Design the rear half of a toy robot's right upper arm, split on the upright plane through the shoulder axis, which slopes 20° down outward; the datum is the shoulder point on that axis. A hub offers a 12 mm square as far as 26 mm outboard, with two collars 2.4 mm apart centred at 8 mm; the arm turns in a fixed round opening, 46.6 mm across, 12 mm outboard and facing 30° downward, inside which stops at 2.6 to 5.4 mm outboard wait for a 10 mm wide lug that reaches 24 mm above the axis. The launcher's 29.3 mm bore starts 34.5 mm outboard and 31.5 mm below the datum and runs straight down, crossed after 8.5 mm by an 8.3 mm post; two leads pass inside, the hub brings up to 0.5 N m, and 60,000 are needed a year.

The opening faces 30° down but the arm turns about a 20° axis, so only a sphere keeps an even gap. A dome of 25 mm radius clears the opening's edge by about 1.1 mm, and since it is wider than the opening its rim stays hidden.

From the dome a 29 mm tube bends down on a 24 mm radius into the launcher. An 8.6 mm hole lets the launcher's post through, which stops the tube from pulling out or turning.

Two ribs, 16 mm apart, have notches for half of the hub's square. The first is 2 mm thick at its edge and sits between the collars, which locate the arm along the axis. The leads pass below this rib and through a slot in the second. The second is only 0.9 mm thick at its edge, which makes it 1.2 mm where it meets the 2 mm back wall of the tube. At 2 mm like the first, it would be 2.3 mm there, thicker than the wall itself, and leave a sink mark that shows through the paint. Half of the stop lug stands on the dome's rim.

Screws enter from behind through two sunk wells, one in the dome and one in the bend. The shell is ABS with 2 mm walls, injection moulded in one pull and painted silver.

The model, in CadQuery:

```python
"""Right upper arm back. The origin is the shoulder point; -x points outboard, y up and z to the front."""

import math
import cadquery as cq

WALL = 2
PLAY = 0.2
DRAFT = 1
RIB_DRAFT = 0.6
WINDOW_LEAN = 3.5
DEEP = 45
BOSS, SCREW_CLEAR, WELL, WELL_BOSS, SPIGOT, SEAT = 5.2, 2.9, 5.3, 8, 1, 2.6  # for tapping screws 2.6 x 8
SHOULDER_TILT = 20
HUB_KEYS = (8, 24)
HUB_SQUARE = 12
KEY_RIBS = (2, 0.9)  # at their edges; the second is thin, so that it leaves no sink mark on the tube
ARM_LUG = (24, 5)
DOME_R, DOME_RIM, TUBE_R, TUBE_BEND, TUBE_STUB, TUBE_PIN = 25, 6, 14.5, 24, 18.5, 8.5
TUBE_MIDDLE = (10.5, -31.5)
DOME_SCREW, TUBE_SCREW = (11, 13), 42  # along and above the shoulder's axis, and the angle in the bend


def sin(angle):
    return math.sin(math.radians(angle))


def cos(angle):
    return math.cos(math.radians(angle))


def tan(angle):
    return math.tan(math.radians(angle))


def tilted(body):
    """A body drawn along the shoulder's axis, turned into place."""
    return body.rotate((0, 0, 0), (0, 0, 1), -SHOULDER_TILT)


def prism(x0, x1, y0, y1, z0, z1, draft):
    """An oblong at z0, drawn to z1; it widens by the draft."""
    grow = abs(z1 - z0) * tan(draft)
    return (
        cq.Workplane("XY", origin=((x0 + x1) / 2, (y0 + y1) / 2, z0))
        .rect(x1 - x0, y1 - y0)
        .workplane(offset=z1 - z0)
        .rect(x1 - x0 + 2 * grow, y1 - y0 + 2 * grow)
        .loft(ruled=True)
    )


def turned(profile, at):
    """A body of revolution about z through (radius, z)."""
    return (
        cq.Workplane("XZ")
        .polyline(profile)
        .close()
        .revolve(360, (0, 0, 0), (0, 1, 0))
        .translate((*at, 0))
    )


def half_disc(r):
    """The tube's section where it enters the launcher."""
    return (
        cq.Workplane("XZ", origin=(*TUBE_MIDDLE, 0))
        .moveTo(TUBE_BEND - r, 0)
        .threePointArc((TUBE_BEND, -r), (TUBE_BEND + r, 0))
        .close()
    )


def upper_arm_form(wall):
    """The room runs out through both open ends and leans more there, for core and cavity shut on each other."""
    r, ball, lean = TUBE_R - wall, DOME_R - wall, WINDOW_LEAN if wall else DRAFT
    bend = half_disc(r).revolve(95, (0, 0, 0), (0, 1, 0))
    stub = half_disc(r).extrude(TUBE_STUB + wall / 2)
    dome = (
        cq.Workplane("XY")
        .moveTo(0, -ball)
        .threePointArc((ball, 0), (0, ball))
        .close()
        .revolve(180, (0, 0, 0), (0, 1, 0))
    )
    rim = prism(-40, DOME_RIM - wall, -40, 40, 1, -DEEP, lean)
    mouth = prism(-20, 20, -30, 0.4 - TUBE_STUB - wall / 2, 1, -DEEP, lean)
    return (
        bend.union(stub)
        .union(tilted(dome))
        .cut(tilted(rim))
        .cut(mouth.translate((TUBE_MIDDLE[0] + TUBE_BEND, TUBE_MIDDLE[1], 0)))
    )


# One screw in the tube and one in the dome, on either side of the hub
tube_spot = (TUBE_MIDDLE[0] + TUBE_BEND * cos(TUBE_SCREW), TUBE_MIDDLE[1] + TUBE_BEND * sin(TUBE_SCREW))
dome_spot = (
    DOME_SCREW[0] * cos(SHOULDER_TILT) + DOME_SCREW[1] * sin(SHOULDER_TILT),
    DOME_SCREW[1] * cos(SHOULDER_TILT) - DOME_SCREW[0] * sin(SHOULDER_TILT),
)
spots = [tube_spot, dome_spot]
well_lean = DEEP * tan(RIB_DRAFT)

# A lug on the rim meets the stops inside the opening
top, half = ARM_LUG
lug = tilted(
    cq.Workplane("XY")
    .polyline([(DOME_RIM - 2.5, top - 3), (DOME_RIM + 3.5, top - 3), (DOME_RIM + 0.5, top), (DOME_RIM - 2.5, top)])
    .close()
    .extrude(-half, taper=RIB_DRAFT)
)

# The hole by which the tube hangs on a screw boss of the shell round it
hole_r = (WELL_BOSS + 2 * TUBE_R * tan(RIB_DRAFT) + 0.3) / 2
cross_hole = cq.Workplane(
    obj=cq.Solid.makeCone(
        hole_r,
        hole_r - 6.5 * tan(RIB_DRAFT),
        6.5,
        cq.Vector(TUBE_MIDDLE[0] + TUBE_BEND, TUBE_MIDDLE[1] - TUBE_PIN, -TUBE_R - 0.5),
        cq.Vector(0, 0, 1),
    )
)

# A dome that turns in the fixed opening and a bent tube, with sunk seats for the screws
skin = upper_arm_form(0).union(lug).cut(cross_hole)
r = SCREW_CLEAR / 2
seat = [(0, 0), (r - 0.05, 0), (r, -SEAT), (WELL / 2, -SEAT), (WELL / 2 + well_lean, -DEEP), (0, -DEEP)]
for at in spots:
    skin = skin.cut(turned(seat, at))

# In the room stand wells for the screws, with a recess for the boss
room = upper_arm_form(WALL).cut(lug)
recess, r = BOSS / 2 + PLAY / 2, WELL_BOSS / 2
well = [(0, -SPIGOT), (recess, -SPIGOT), (recess + 0.1, 1), (r, 1), (r + well_lean, -DEEP), (0, -DEEP)]
for at in spots:
    room = room.cut(turned(well, at))

# Two ribs with square notches for the hub. The launcher's leads pass below the first and through the second
half_square = HUB_SQUARE / 2 + 0.05
notch = prism(0, 30, -half_square, half_square, -half_square, 1, RIB_DRAFT)
lead_way = prism(0, 30, -20, -10.5, -1.4, 1, 3)
first, second = [
    prism(s - thick / 2, s + thick / 2, low, 24, 0.2, -30, RIB_DRAFT).cut(notch)
    for s, thick, low in zip(HUB_KEYS, KEY_RIBS, (-15, -18))
]
room = room.cut(tilted(first)).cut(tilted(second.cut(lead_way)))

# clears the first rib from the recess for the dome's boss
clear_r = (BOSS + PLAY) / 2
clearance = cq.Workplane(
    obj=cq.Solid.makeCone(
        clear_r,
        clear_r + (SPIGOT + 0.5) * tan(5),
        SPIGOT + 0.5,
        cq.Vector(*dome_spot, -SPIGOT),
        cq.Vector(0, 0, 1),
    )
)
room = room.union(clearance)

# Drawn as on the left side
result = skin.cut(room).mirror("YZ")
```
